- Connects an earthed motor to the live shaft of a capacitor, and insulates one from the other: 3 kV peak, 6 kV in test.
- Datum: the shoulder it rests on, z = 0. The live shaft is 6.32 mm across and 22 mm long, with a flat 0.5 mm deep on one side. An M3 x 8 set screw holds it.
- The motor shaft comes from above: 9.53 mm across, with a 2.6 mm slot across its tip, 6 mm deep. It arrives unseen, up to 3 mm off centre.
- A 2.5 mm insulating rod, 20.5 mm long, fits the slot and must stay in place for good.
- Torque: 0.23 N m at stall.
- Up to 55 mm of height and 66 mm of diameter are free.
- Air at up to 45 °C, plus some heat from the shaft; 90 °C at most.
- 2,000 a year.

Insulation, low torque and a shaft that has to slide into place all suit acetal, and at 2,000 a year turning it from rod needs no mould. It is 25.4 mm across and 36.5 mm high.

The live shaft enters a 6.35 mm bore, 23 mm deep. The motor's socket is 9.7 mm across and 9 mm deep. Between them 2.6 mm of solid plastic remains at the drill's point, so 6 kV is 2.3 kV/mm, well within acetal.

A 90 degree funnel, 16.5 mm wide at the mouth, catches a shaft up to 3.5 mm off centre. The rod crosses the socket 4.7 mm below the top, where the slot can straddle it. Its hole is 0.05 mm tight and blind at one end; a hot punch narrows the other end to 1.5 mm behind the rod.

The set screw sits at z = 5. The thick wall gives its thread about 7.5 mm to grip, which soft plastic needs.

The model, in CadQuery:

```python
"""Coupler."""

import math
import cadquery as cq

EDGE = 0.3  # broken outer edges, top and bottom
SHAFT_D = 6.35
COUPLER_D = 25.4
COUPLER_H = 36.5
GRUB_D = 3
GRUB_Z = 5
FUNNEL_D, SOCKET_D = 16.5, 9.7  # takes a slotted 3/8 inch motor shaft
SOCKET_DEPTH, COUPLER_BORE_DEPTH = 9, 23
DRIVE_PIN_D, DRIVE_PIN_L, DRIVE_PIN_DOWN, DRIVE_PIN_TIGHT = 2.5, 20.5, 4.7, 0.05
DRIVE_PIN_END = 9.5  # its blind hole ends so far past the axis
STAKE_D, STAKE_BORE, STAKE_L = 3.2, 1.5, 0.9  # a hot punch closes the hole behind the pin
LINE_DOWN, LINE_W, LINE_DEPTH = 6.8, 0.5, 0.15  # the fine ring below the top


def point(d):
    """Length of a 118 degree drill point."""
    return d / 2 / math.tan(math.radians(59))


def drilled(d, depth):
    """A blind hole up from z = 0 that ends in the drill's point."""
    return (
        cq.Workplane("XZ")
        .polyline([(0, 0), (d / 2, 0), (d / 2, depth), (0, depth + point(d))])
        .close()
        .revolve(360, (0, 0, 0), (0, 1, 0))
    )


line = COUPLER_H - LINE_DOWN
pin_end = cq.Workplane(
    cq.Plane(
        origin=(DRIVE_PIN_END, 0, COUPLER_H - DRIVE_PIN_DOWN),
        xDir=(0, 1, 0),
        normal=(-1, 0, 0),
    )
)

ring = (
    cq.Workplane("XY", origin=(0, 0, line - LINE_W))
    .circle(COUPLER_D / 2 + 1)
    .circle(COUPLER_D / 2 - LINE_DEPTH)
    .extrude(LINE_W)
)
pin_hole = pin_end.circle((DRIVE_PIN_D - DRIVE_PIN_TIGHT) / 2).extrude(DRIVE_PIN_L)
stake_bore = pin_end.circle(STAKE_BORE / 2).extrude(COUPLER_D)
stake = (
    pin_end.workplane(offset=DRIVE_PIN_L + STAKE_L)
    .circle(STAKE_D / 2)
    .extrude(COUPLER_D - DRIVE_PIN_L - STAKE_L)
)
grub = cq.Workplane("XZ").center(0, GRUB_Z).circle(GRUB_D / 2).extrude(COUPLER_D)

coupler = (
    cq.Workplane("XY")
    .circle(COUPLER_D / 2)
    .extrude(COUPLER_H)
    .faces("<Z or >Z")
    .edges()
    .chamfer(EDGE)
    .faces(">Z")
    .workplane()
    .cskHole(SOCKET_D, FUNNEL_D, 90, SOCKET_DEPTH)
    .cut(ring)
    .cut(drilled(SHAFT_D, COUPLER_BORE_DEPTH))
    .cut(pin_hole)
    .cut(stake_bore)
    .cut(stake)
    .cut(grub)
)

result = coupler
```
